- One sheet of the stator of an eight-pole brushless motor, 3,000 rpm. The stack is 27 mm long and is also the motor's outer wall.
- Rotor: 27 mm across.
- Winding: twelve coils, one per tooth, 23 turns of 0.75 mm wire each, laid by a 1.5 mm needle. The slots are lined with 0.25 mm paper.
- Flux: 0.17 mWb per tooth.
- End shields: 60 mm square. Four M3 tie bolts run through the stack at (±14.2, ±25.4) mm from the axis.
- Four M4 screws with 7 mm heads lie at 45° on a 70 mm circle in front of the stack. They must be put in from behind, past it.
- The sheets must hold together before winding, with nothing in the bore or slots.
- 150,000 a year.

A field that alternates at 200 Hz calls for thin, coated sheet: 0.5 mm M400-50A, stamped, which suits 150,000 a year.

The bore is 28 mm, for a 0.5 mm air gap. Teeth are 4 mm wide, so 0.17 mWb over 4 x 27 mm gives 1.6 T, near the useful limit. The slots reach out to 52 mm. That leaves about 2.9 mm of yoke at the scooped corners, which carries half a tooth's flux at 1.1 T.

The slot mouth is 2.2 mm, enough for the 1.5 mm needle. Forty-six wires take 20 of a slot's 73 mm²; the rest is paper, air between wires and the needle's lane.

The corners of the 60 mm square are scooped out so that the M4 heads pass. The 3.4 mm tie-bolt holes lie behind teeth, where no slot thins the yoke.

Eight shallow grooves, two on each side, take weld seams that stay below the outer faces.

The model, in build123d:

```python
"""Stator lamination."""

import math
from build123d import *

LEAD = 0.5  # radius of the slots' outer corners
SLIP = 0.05  # play of a spigot in its recess
CLEAR = {3: 3.4, 4: 4.5, 5: 5.5}  # ISO 273, medium
FRAME = 60
SCOOP, SCOOP_R, EAR_R = 19, 5, 2  # the corners are scooped out behind the four screws
REGISTER_D = 67
TIE_X = 14.2
TIE_Y = 25.4
SHEET_T, WELD_GROOVE_W, WELD_GROOVE_DEEP, WELD_GROOVE_AT = 0.5, 2, 0.6, 10
SLOTS, STATOR_BORE, SLOT_IN, SLOT_OUT, TOOTH_W, SLOT_MOUTH = 12, 28, 30.4, 52, 4, 2.2
FENCE_D = 51.4
FENCE_T = 1
COIL_OUT = FENCE_D / 2 - FENCE_T - 0.05


def motor_outline():
    """The square of stack and shields, with its four scooped corners."""
    with BuildSketch() as sketch:
        Rectangle(FRAME, 2 * SCOOP)
        Rectangle(2 * SCOOP, FRAME)
        fillet(sketch.vertices().group_by(lambda v: round(math.hypot(v.X, v.Y)))[0], SCOOP_R)
        fillet(sketch.vertices().group_by(lambda v: round(math.hypot(v.X, v.Y)))[-1], EAR_R)
    return sketch.sketch


def slots(inset=0, inner=SLOT_IN):
    """The twelve winding slots, narrowed by inset at the teeth and at the yoke."""
    with BuildSketch() as sketch:
        Circle(SLOT_OUT / 2 - inset)
        Circle(inner / 2, mode=Mode.SUBTRACT)
        with PolarLocations(SLOT_OUT / 2, SLOTS):
            Rectangle(SLOT_OUT, TOOTH_W + 2 * inset, mode=Mode.SUBTRACT)
        fillet([v for v in sketch.vertices() if math.hypot(v.X, v.Y) > COIL_OUT], LEAD)
    return sketch.sketch


TIE_HOLES = [(TIE_X, TIE_Y), (-TIE_X, TIE_Y), (-TIE_X, -TIE_Y), (TIE_X, -TIE_Y)]


def lamination_outline(end=False):
    """The end sheets lose their ears, which leaves the round register for the shields."""
    with BuildSketch() as sketch:
        add(motor_outline())
        if end:
            Circle((REGISTER_D - SLIP) / 2, mode=Mode.INTERSECT)
        with PolarLocations(FRAME / 2, 4), GridLocations(0, 2 * WELD_GROOVE_AT, 1, 2):
            RectangleRounded(2 * WELD_GROOVE_DEEP, WELD_GROOVE_W, 0.3, mode=Mode.SUBTRACT)
    return sketch.sketch


def slot_punches():
    with BuildSketch() as sketch:
        add(slots())
        with PolarLocations((STATOR_BORE + SLOT_IN) / 4, SLOTS, 180 / SLOTS):
            Rectangle(SLOT_IN - STATOR_BORE, SLOT_MOUTH)
    return sketch.sketch


end = False

with BuildPart() as sheet:
    extrude(lamination_outline(end), SHEET_T)
    extrude(slot_punches(), SHEET_T, mode=Mode.SUBTRACT)
    with Locations((0, 0, SHEET_T)):
        Hole(STATOR_BORE / 2)
        with Locations(TIE_HOLES):
            Hole(CLEAR[3] / 2)

result = sheet.part
```
